- Turns the disc of a DN500 butterfly valve through 90° in water. Heights are from the pipe axis, up positive.
- Disc: two hubs bored 50 mm, from 102 to 223 above and below. A 16 mm pin crosses each at ±160, tight in the hub and sliding in the stem.
- Bearings: PTFE-lined, bore 50.05, from 242 to 282 above and below. The stem enters from above, through the upper one.
- Packing rubs from 350 to 390.
- Bottom: a thrust ring, held by two M8 screws 26 mm apart, runs under a fixed face at −332 with 0.4 mm of play.
- Top: a GJS-600 gear hub, bore 50 from 508 to 625 and 52 from there to 650, with two opposite keyways in the pins' plane for keys 14 × 9 × 100 centred at 575.
- Loads: 87 kN at each bearing; 2,765 N m from the drive, and up to 4,900 N m from a rough hand.
- 400 a year.

Bending is worst at the hub's face: 87,000 N × 39 mm / 12,270 mm³ = 276 MPa. The rough-hand torque adds 200 MPa of shear, about 440 MPa combined. In water that calls for hardened stainless steel, so I take 420, turned, hardened and ground.

The stem is one straight diameter of 49.95 mm, which leaves 0.1 mm of play in the bearings and gives the packing a ground surface. It runs from −332.4, which sets the thrust play, to 630.

The pin holes are 16.08 mm, so the pins slide in. Their mouths are countersunk to 20 mm, because both pass through the upper bearing at assembly and a sharp edge would cut its lining.

Two keyseats, 5.5 mm deep, share the torque. At 4,900 N m the keys press on the hub with 4,900,000 / (2 × 25 × 3.5 × 86) = 326 MPa; a single key would double that and crush the iron. Two M8 threads, 18 mm deep, take the thrust ring's screws.

The part in OpenSCAD (millimetres):

```openscad
// Stem. Origin: at the height of the pipe axis.

$fn = 96;
eps = 0.01;

PIN_Z = 160;
PIN_D = 16;
PIN_SINK = 20;  // across the countersinks of the stem's cross holes, which pass through the upper liner
PIN_PLAY = 0.08;
STEM_D = 50;
STEM_TOP = 630;
STEM_KEY = [14, 9, 100];  // ISO 773, two opposite each other
STEM_KEY_Z = 575;
STEM_KEYS = [0, 180];
BUSH_FROM = 242;
BUSH_L = 90;
THRUST_PLAY = 0.4;
BUSH_END = BUSH_FROM + BUSH_L;
STEM_FOOT = -BUSH_END - THRUST_PLAY;
PITCH = 1.25;  // ISO 261, M8
KEY_DEPTH = 5.5;  // ISO 773: depth in the shaft
KEY_CORNER = 0.5;  // radius at the keyseat's floor
THRUST_SCREWS = [[13, 0], [-13, 0]];
STEM_TAP_D = 8;
STEM_TAP_DEPTH = 18;

r = STEM_D / 2 - 0.025;

module shaft() {
    rotate_extrude($fn = 192)
        polygon([
            [0, STEM_FOOT], [r - 1.5, STEM_FOOT], [r, STEM_FOOT + 3],
            [r, STEM_TOP - 3], [r - 1.5, STEM_TOP], [0, STEM_TOP]
        ]);
}

// Cross hole along x, countersunk at both ends
module pin_hole() {
    size = (PIN_SINK - PIN_D) / 2;
    rotate([0, 90, 0])
        cylinder(h = STEM_D, d = PIN_D + PIN_PLAY, center = true);
    for (turn = [0, 180])
        rotate([0, 0, turn])
            translate([-STEM_D / 2, 0, 0])
                rotate([0, 90, 0])
                    cylinder(h = size, r1 = PIN_D / 2 + size, r2 = PIN_D / 2);
}

// Round end of a keyseat, standing on its floor
module keyseat_end(radius, height) {
    rotate_extrude()
        polygon(concat(
            [[0, 0]],
            [for (a = [-90 : 7.5 : 0])
                [radius - KEY_CORNER + KEY_CORNER * cos(a), KEY_CORNER + KEY_CORNER * sin(a)]],
            [[radius, height], [0, height]]
        ));
}

// ISO 773 seat in a shaft along z, on its -x side
module keyseat(d, key, level) {
    translate([KEY_DEPTH - d / 2, 0, level])
        rotate([0, -90, 0])
            hull()
                for (side = [-1, 1])
                    translate([side * (key[2] - key[0]) / 2, 0, 0])
                        keyseat_end(key[0] / 2, KEY_DEPTH + 1);
}

// Blind coarse thread going up from z = 0, drilled three pitches deeper
module tap(d, depth) {
    core = (d - PITCH) / 2;
    floor_z = depth + 3 * PITCH;
    rotate_extrude()
        polygon([
            [0, -eps], [d / 2, -eps], [d / 2, depth], [core, depth],
            [core, floor_z], [0, floor_z + 0.6 * core]
        ]);
}

difference() {
    shaft();

    for (z = [PIN_Z, -PIN_Z])
        translate([0, 0, z])
            pin_hole();

    for (turn = STEM_KEYS)
        rotate([0, 0, turn])
            keyseat(STEM_D, STEM_KEY, STEM_KEY_Z);

    for (at = THRUST_SCREWS)
        translate([at[0], at[1], STEM_FOOT])
            tap(STEM_TAP_D, STEM_TAP_DEPTH);
}
```
